- Turning link of a robot arm, between its upright and tilting joints; IP65.
- Datum: tilting axis y = z = 0, front −y, mm.
- Lower reducer: ring Ø142 on z −172, axis y 50, 12×M6 on Ø130; cable sleeve Ø58 on z −163, 4×M4 on Ø47.
- Base: top on z −176; pin, sleeve Ø12, radius 96 rearward, reaches z −168: stop at ±175°.
- Tilting drum Ø176, x −53 to 54, turns on a reducer whose fixed ring, Ø110, sits on x −59, 12×M6 on Ø96.
- Drum's support stub: pilot Ø130, flange Ø156 on x 84, 6×M5 on Ø144.
- On x 84 also: clip M5 (16, −110), earth M4 (100, −98).
- Covers on x ±98, M4 at (−42, 76), (−83, −26), (0, −141), (100, −141), (105, −27), (56, 67).
- Stop pads, M4 at x ±20: y −26, z −117 facing front; y 106, z −114 facing up.
- M5 left free on x ±118: (40, −162), (60, −162).
- Zero marks to meet: base's at its −x edge, y 50; drum's in front, z 0.
- Peak torques: 395 N m upright, 433 tilting.
- 800 yearly.

The drum is held from both sides, so this is a fork on a ring. Its pockets and cable way suit a cored sand casting in A356.

The −x cheek takes all the torque through a web 14 mm thick. Shared by twelve M6 at 48 mm radius, 433 N m is 750 N each, which friction under an 8 kN clamp holds. The +x cheek only carries the stub. Its inner face stands at x 65, 11 mm off the drum. The drum goes in 5 mm to that side, then shifts over the 4 mm deep pilot.

That pilot, Ø110, can be reached through the stub's Ø130 opening, so both are bored from +x in one set-up and line up.

Behind the covers the cheeks are pocketed to 8 mm, with a land 11 mm wide left for the seal. Under the ring runs an arc groove 13 wide and 8 deep. The 4 mm of metal between its ends meets the base's pin from either side.

The model, in FreeCAD:

```python
"""Shoulder."""

import math
import FreeCAD as App
import Part
from FreeCAD import Vector

J2_FORWARD, J2_HEIGHT = 50, 440
STOCK = 2  # left on cast faces that are machined
DRAFT = math.tan(math.radians(1.2))  # the casting parts at x = 0 and draws along x
LEAD_IN = 0.6
BAND = 11  # width of the land under a cover
BASE_HEIGHT = 264
SHOULDER_R = 93
SHOULDER_RIM = [(0, 0, SHOULDER_R), (-88, -131, -64), (4, -137, 12), (96, -137, 12), (92, -88, 42)]
SHOULDER_HALF, SHOULDER_GAP, SHOULDER_BOSS_X = 98, 65, -55
RING_R, RING_FOOT, RING_TOP = 106, BASE_HEIGHT + 1 - J2_HEIGHT, -152
BRIDGE_TOP, BRIDGE_FRONT, BRIDGE_HALF = -111, -27, 55
RIM_PAD_X, RIM_PAD_Z, RIM_PAD_PITCH = 118, -162, 20
FOOT_BLEND = [(91, (-4, -141), (1, -148), (1, -154)), (80, (-11.5, -134), (-10.5, -144), (-16, -152.5)), (60, (-15, -129), (-15, -139), (-25, -150.5)),
              (35, (-20, -124), (-21, -136), (-32, -149)), (0, (-25, -121), (-26.5, -134), (-37, -147))]
SHOULDER_COVER_SCREWS = [(-42, 76), (-83, -26), (0, -141), (100, -141), (105, -27), (56, 67)]
HAT_32_INNER, HAT_32_OUTER, HAT_32_WIDTH = 110, 142, 24
HAT_32_INNER_CIRCLE, HAT_32_OUTER_CIRCLE = 96, 130
J1_STOP_RADIUS, J1_STOP_LENGTH, J1_STOP_HELD, J1_STOP_GROOVE = 96, 24, 16, 13
J1_LAND = 4  # left between the two ends of the groove under the shoulder
J1_SEAT = 220
J1_TOP = J1_SEAT + 2 * HAT_32_WIDTH - J2_HEIGHT  # where the shoulder sits on the reducer
J1_SLEEVE_BORE, J1_SLEEVE_FLANGE, J1_SLEEVE_CIRCLE, J1_SLEEVE_RECESS = 30, 58, 47, 9
J2_SEAT = -59
J2_WEB = -73
J2_STUB_SEAT, J2_STUB_PILOT, J2_STUB_FLANGE, J2_STUB_CIRCLE = 84, 130, 156, 144
MARK_WIDE = 2
MARK_DEEP = 1.5
MARK_LONG = 8
PAD_HALF = 28.5
PAD_WIDE = 12
PAD_PITCH = 40
REAR_PAD_Y = 106
SHOULDER_CLIP_AT = (16, -110)
SHOULDER_EARTH_AT = (100, -98)
PITCH = {4: 0.7, 5: 0.8, 6: 1}
CLEARANCE = {6: 6.6}


def point(axis, level, u=0, v=0):
    """The point at that level on an axis; u and v move it along the other two axes, in the order x, y, z."""
    return {"x": Vector(level, u, v), "y": Vector(u, level, v), "z": Vector(u, v, level)}[axis]


def polar(radius, angle):
    return radius * math.cos(math.radians(angle)), radius * math.sin(math.radians(angle))


def bolt_circle(diameter, count, start=0):
    return [polar(diameter / 2, start + 360 * k / count) for k in range(count)]


def inset(circles, by):
    return [(u, v, r - by) for u, v, r in circles]


def rounded_box(u0, u1, v0, v1, r):
    return [(u0 + r, v0 + r, r), (u1 - r, v0 + r, r), (u1 - r, v1 - r, r), (u0 + r, v1 - r, r)]


def shifted(spots, u, v):
    return [(a + u, b + v, *rest) for a, b, *rest in spots]


def arc_slot(radius, width, start, end, at=(0, 0)):
    """A slot with round ends, counter-clockwise between two angles."""
    half = width / 2
    return shifted([(0, 0, radius + half - 0.02), (*polar(radius, end), half), (0, 0, half + 0.02 - radius), (*polar(radius, start), half)], *at)


def string(circles):
    """Start, middle and end of each arc of a string drawn counter-clockwise round the circles."""
    leaves = [math.atan2(b[1] - a[1], b[0] - a[0]) - math.acos((a[2] - b[2]) / math.dist(a[:2], b[:2])) for a, b in zip(circles, circles[1:] + circles[:1])]
    arcs = []
    for (u, v, r), start, end in zip(circles, leaves[-1:] + leaves[:-1], leaves):
        sweep = (end - start) % math.tau if r > 0 else -((start - end) % math.tau)
        arcs.append([(u + r * math.cos(start + sweep * t), v + r * math.sin(start + sweep * t)) for t in (0, 0.5, 1)])
    return arcs


def outline(circles, axis, level):
    arcs = [[point(axis, level, *p) for p in arc] for arc in string(circles)]
    edges = []
    for arc, after in zip(arcs, arcs[1:] + arcs[:1]):
        edges += [Part.Arc(*arc).toShape(), Part.LineSegment(arc[2], after[0]).toShape()]
    return Part.Wire(edges)


def slab(circles, axis, start, end):
    return Part.Face(outline(circles, axis, start)).extrude(point(axis, end - start))


def stack(levels):
    """A solid ruled through outlines across x, each given as (level, circles)."""
    return Part.makeLoft([outline(circles, "x", level) for level, circles in levels], True, True)


def drafted(circles, half):
    """The outline at x = half on both sides, growing by the draft toward the parting."""
    return stack([(x, inset(circles, (abs(x) - half) * DRAFT)) for x in (-half - STOCK, 0, half + STOCK)])


def turned(way, profile, level=0, u=0, v=0):
    """A solid of revolution about an axis that looks along way ("+x" to "-z"); the profile is (radius, level) corners."""
    origin = point(way[1], level, u, v)
    normal = point(way[1], 1 if way[0] == "+" else -1)
    across = point(way[1], 0, 1)
    corners = [origin + across * r + normal * h for r, h in profile]
    return Part.Face(Part.makePolygon(corners + corners[:1])).revolve(origin, normal, 360)


def rod(diameter, low, high):
    """A cylinder along x."""
    return Part.makeCylinder(diameter / 2, high - low, Vector(low, 0, 0), Vector(1, 0, 0))


def mirrored(half):
    """Points of a section that is symmetric about x = 0, from those of its +x half."""
    return half + [(-x, *rest) for x, *rest in reversed(half) if x]


def blend(arcs, deep, drop=0):
    """A loft through hollow arcs, each closed by a corner that lies this deep in the metal, and this much lower."""
    sections = []
    for start, middle, end in ([Vector(*p) for p in arc] for arc in arcs):
        hollow = Part.Arc(start, middle, end).toShape()
        outward = middle - hollow.Curve.Center
        corner = middle + outward * (deep / outward.Length) - Vector(0, 0, drop)
        sections.append(Part.Wire([hollow, Part.LineSegment(end, corner).toShape(), Part.LineSegment(corner, start).toShape()]))
    return Part.makeLoft(sections, True, False, False, 8)


def drilled(way, level, spots, diameter, depth):
    r = diameter / 2
    return [turned(way, [(0, 0.5), (r, 0.5), (r, -depth), (0, -depth)], level, *spot) for spot in spots]


def tapped(way, level, spots, size, depth, through=False):
    if through:
        return drilled(way, level, spots, size, depth)
    core = (size - PITCH[size]) / 2
    end = depth + 2.5 * PITCH[size]  # how deep the drill's full diameter goes
    profile = [(0, 0.5), (size / 2, 0.5), (size / 2, -depth), (core, -depth), (core, -end), (0, -end - core * math.tan(math.radians(20)))]
    return [turned(way, profile, level, *spot) for spot in spots]


def pocket(way, floor, top, diameter, at=(0, 0)):
    r, high = diameter / 2, abs(top - floor)
    return turned(way, [(0, 0), (r, 0), (r, high), (0, high)], floor, *at)


def seat(way, floor, mouth, diameter, at=(0, 0)):
    """A bore that fits, with a lead-in at its mouth."""
    r, high = diameter / 2, abs(mouth - floor)
    return turned(way, [(0, 0), (r, 0), (r, high - LEAD_IN), (r + LEAD_IN + 0.1, high + 0.1), (0, high + 0.1)], floor, *at)


def zero_mark(axis, floor, top, start, end):
    """A groove between two spots of a face."""
    return slab([(*start, MARK_WIDE / 2), (*end, MARK_WIDE / 2)], axis, floor, top)


def ridged(box):
    """A rounded box across the parting, with draft on its lower and upper side."""
    (u, low, r), (_, high, _) = box[1], box[2]
    return [box[0], (0, low - u * DRAFT, r), box[1], box[2], (0, high + u * DRAFT, r), box[3]]


def shoulder_gap():
    """The room between the cheeks."""
    gap = slab(rounded_box(-SHOULDER_GAP, SHOULDER_GAP, BRIDGE_TOP, 130, 4), "y", -130, 170)
    boss = turned("+x", [(0, -SHOULDER_GAP - 1), (SHOULDER_R + 4, -SHOULDER_GAP - 1), (SHOULDER_R + 4, SHOULDER_BOSS_X - 3),
                         (SHOULDER_R - 2, SHOULDER_BOSS_X), (0, SHOULDER_BOSS_X)])
    gap = gap.cut(boss.rotated(Vector(0, 0, 0), Vector(1, 0, 0), 180))  # the seam falls in the zero mark
    bevel = turned("+x", [(SHOULDER_R - 9, SHOULDER_GAP - 1), (SHOULDER_R + 12, SHOULDER_GAP - 1), (SHOULDER_R + 12, SHOULDER_GAP + 16)])
    bevel = bevel.common(Part.makeBox(100, 260, 188, Vector(0, -130, -58)))
    bevel = bevel.common(slab([(-60, -70, 40), (40, 60, 60), (-60, 70, 60)], "x", 0, 100))
    return gap.fuse(bevel).removeSplitter()


def shoulder_skin():
    body = drafted([(y, z - 3.5 * (z < -135), r) for y, z, r in SHOULDER_RIM], SHOULDER_HALF)  # its foot sinks into the ring
    sweep_in = [Vector(RING_R - 7, J2_FORWARD, RING_TOP + 1.4), Vector(RING_R - 24, J2_FORWARD, RING_TOP + 10),
                Vector(RING_R - 39, J2_FORWARD, RING_TOP + 30)]
    rim = Part.makePolygon([sweep_in[2], Vector(0, J2_FORWARD, RING_TOP + 30), Vector(0, J2_FORWARD, RING_FOOT - STOCK),
                            Vector(RING_R, J2_FORWARD, RING_FOOT - STOCK), Vector(RING_R, J2_FORWARD, RING_TOP), sweep_in[0]])
    profile = Part.Wire([Part.Arc(*sweep_in).toShape()] + rim.Edges)
    ring = Part.Face(profile).revolve(Vector(0, J2_FORWARD, 0), Vector(0, 0, 1), 360)
    foot = blend([[(x, *spot) for spot in arc] for x, *arc in mirrored(FOOT_BLEND)], 16, 7)
    ledge = slab(ridged(rounded_box(-BRIDGE_HALF, BRIDGE_HALF, BRIDGE_TOP - 23, BRIDGE_TOP + 15, 12)), "y", BRIDGE_FRONT - 5, 10)
    ledge = ledge.common(drafted(rounded_box(BRIDGE_FRONT, 20, BRIDGE_TOP - 22, BRIDGE_TOP, 3), BRIDGE_HALF))
    for part in (ring, foot, ledge):
        body = body.fuse(part).removeSplitter()
    pad = [(J2_FORWARD - RIM_PAD_PITCH / 2, RIM_PAD_Z, 7.5), (J2_FORWARD + RIM_PAD_PITCH / 2, RIM_PAD_Z, 7.5)]
    body = body.fuse(drafted(pad, RIM_PAD_X)).removeSplitter()
    # where the rim pads meet the ring
    edges = [e for e in body.Edges
             if RING_R - 2 < abs(e.CenterOfMass.x) < RING_R + 1 and abs(e.CenterOfMass.z - RIM_PAD_Z) < 8]
    return body.makeFillet(1.2, edges)


J1_AT = (0, J2_FORWARD)
J1_GROOVE_END = 180 - math.degrees(math.asin((J1_STOP_GROOVE + J1_LAND) / 2 / J1_STOP_RADIUS))
PAD_SPOTS = [(-PAD_PITCH / 2, 0), (PAD_PITCH / 2, 0)]
SHOULDER_POCKET = [(y + math.copysign(4, J2_FORWARD - y), z + 6, 7) if r == 1 else (y, z, r) for y, z, r in inset(SHOULDER_RIM, BAND)]  # it clears the two lowest screws


def shoulder_room():
    """The pockets of both cheeks and the cable way between them."""
    left, right = [stack([(side * (SHOULDER_GAP + 8), inset(SHOULDER_POCKET, 1)), (side * (SHOULDER_HALF + STOCK), SHOULDER_POCKET)])
                   for side in (-1, 1)]
    bosses = [rod(2 * SHOULDER_R - 8, SHOULDER_GAP, J2_STUB_SEAT + STOCK)]
    for spot in (SHOULDER_CLIP_AT, SHOULDER_EARTH_AT):
        bosses.append(turned("+x", [(0, SHOULDER_GAP), (11, SHOULDER_GAP), (8, J2_STUB_SEAT + STOCK), (0, J2_STUB_SEAT + STOCK)], 0, *spot))
    right = right.cut(bosses)
    left = left.cut(rod(HAT_32_INNER + 2, J2_WEB - STOCK, -SHOULDER_GAP))
    room = slab(rounded_box(6, 94, RING_TOP, BRIDGE_TOP - 8, 10), "x", -SHOULDER_GAP - 20, SHOULDER_GAP + 26)
    for part in (left, right,
                 rod(J2_STUB_PILOT - 2 * STOCK, SHOULDER_GAP - 1, SHOULDER_HALF),
                 rod(64, J2_WEB - 10, SHOULDER_BOSS_X + 1),
                 turned("+z", [(0, J1_TOP - STOCK), (HAT_32_OUTER / 2 - 3, J1_TOP - STOCK), (HAT_32_OUTER / 2 - STOCK, RING_FOOT - STOCK - 1),
                               (0, RING_FOOT - STOCK - 1)], 0, *J1_AT)):
        room = room.fuse(part)
    return room.removeSplitter()


def shoulder_cuts():
    """What is machined away."""
    cuts = [
        # ring's face
        slab(rounded_box(-112, 112, J2_FORWARD - 112, J2_FORWARD + 112, 10), "z", RING_FOOT, RING_FOOT - 6),
        # J1 reducer's pilot
        seat("-z", J1_TOP, RING_FOOT, HAT_32_OUTER, J1_AT),
        # J1 stop's groove
        slab(arc_slot(J1_STOP_RADIUS, J1_STOP_GROOVE, 90 - J1_GROOVE_END, 90 + J1_GROOVE_END, J1_AT), "z",
             RING_FOOT + J1_STOP_LENGTH - J1_STOP_HELD, RING_FOOT - 1),
        # J1 zero mark
        zero_mark("z", RING_FOOT + 2 * MARK_DEEP, RING_FOOT - 1, (1.5 - RING_R, J2_FORWARD), (-RING_R - 2, J2_FORWARD)),
        # sleeve's recess
        seat("-z", J1_TOP + J1_SLEEVE_RECESS, J1_TOP, J1_SLEEVE_FLANGE, J1_AT),
        # cable way
        pocket("-z", RING_TOP + 1, J1_TOP, J1_SLEEVE_BORE, J1_AT),
    ]
    # J1 reducer screws
    cuts += tapped("-z", J1_TOP, shifted(bolt_circle(HAT_32_OUTER_CIRCLE, 12, 15), *J1_AT), 6, 13)
    # sleeve screws
    cuts += tapped("-z", J1_TOP + J1_SLEEVE_RECESS, shifted(bolt_circle(J1_SLEEVE_CIRCLE, 4, 45), *J1_AT), 4, 11.5, True)

    for way, side in (("+x", 1), ("-x", -1)):
        # cover's face
        cuts.append(slab(rounded_box(-115, 155, RING_TOP - 1.5, 115, 11), "x", side * SHOULDER_HALF, side * (RING_R + 1)))
        # rim pad
        cuts.append(slab(rounded_box(J2_FORWARD - 22, J2_FORWARD + 22, RIM_PAD_Z - 12, RIM_PAD_Z + 12, 5), "x",
                         side * RIM_PAD_X, side * (RIM_PAD_X + 6)))
        # cover screws
        cuts += tapped(way, side * SHOULDER_HALF, SHOULDER_COVER_SCREWS, 4, 8)
        # rim pad's holes
        cuts += tapped(way, side * RIM_PAD_X, [(J2_FORWARD + k * RIM_PAD_PITCH / 2, RIM_PAD_Z) for k in (-1, 1)], 5, 10)

    cuts += [
        # stub's face
        pocket("+x", J2_STUB_SEAT, SHOULDER_HALF + 1, J2_STUB_FLANGE + 4),
        # clip's seat
        pocket("+x", J2_STUB_SEAT, J2_STUB_SEAT + 4, 22, SHOULDER_CLIP_AT),
        # earth lug's seat
        pocket("+x", J2_STUB_SEAT, J2_STUB_SEAT + 4, 22, SHOULDER_EARTH_AT),
        # stub's pilot
        seat("+x", SHOULDER_GAP - 2, J2_STUB_SEAT, J2_STUB_PILOT),
        # J2 reducer's pilot
        seat("+x", J2_SEAT, SHOULDER_BOSS_X, HAT_32_INNER),
    ]
    # stub screws
    cuts += tapped("+x", J2_STUB_SEAT, bolt_circle(J2_STUB_CIRCLE, 6), 5, 11.5)
    # clip screw
    cuts += tapped("+x", J2_STUB_SEAT, [SHOULDER_CLIP_AT], 5, 9)
    # earth screw
    cuts += tapped("+x", J2_STUB_SEAT, [SHOULDER_EARTH_AT], 4, 10.2)
    # web's back
    cuts.append(pocket("-x", J2_WEB, J2_WEB - 4, HAT_32_INNER + 4))
    # J2 reducer screws
    cuts += drilled("-x", J2_WEB, bolt_circle(HAT_32_INNER_CIRCLE, 12), CLEARANCE[6], J2_SEAT - J2_WEB + 0.5)
    # front pad's seat
    cuts.append(slab(rounded_box(-PAD_HALF - 2.5, PAD_HALF + 2.5, BRIDGE_TOP - PAD_WIDE - 1, BRIDGE_TOP + 8, 5.5), "y",
                     BRIDGE_FRONT + 1, BRIDGE_FRONT - 4))
    # front pad screws
    cuts += tapped("-y", BRIDGE_FRONT + 1, shifted(PAD_SPOTS, 0, BRIDGE_TOP - PAD_WIDE / 2), 4, 8)
    # J2 zero mark
    cuts.append(zero_mark("y", 1 - SHOULDER_R + MARK_DEEP, -1 - SHOULDER_R, (SHOULDER_BOSS_X - MARK_LONG - 1, 0), (SHOULDER_BOSS_X + 1, 0)))
    # rear pad's seat
    cuts.append(slab(rounded_box(-PAD_HALF - 5, PAD_HALF + 5, REAR_PAD_Y - 11, REAR_PAD_Y + 11, 10.5), "z", BRIDGE_TOP - 3, BRIDGE_TOP + 1))
    # rear pad screws
    cuts += tapped("+z", BRIDGE_TOP - 3, shifted(PAD_SPOTS, 0, REAR_PAD_Y), 4, 8)
    return cuts


shoulder = shoulder_skin()
shoulder = shoulder.cut(shoulder_gap())
shoulder = shoulder.cut(shoulder_room())
shoulder = shoulder.cut(shoulder_cuts())

result = shoulder.removeSplitter()
Part.show(result)
```
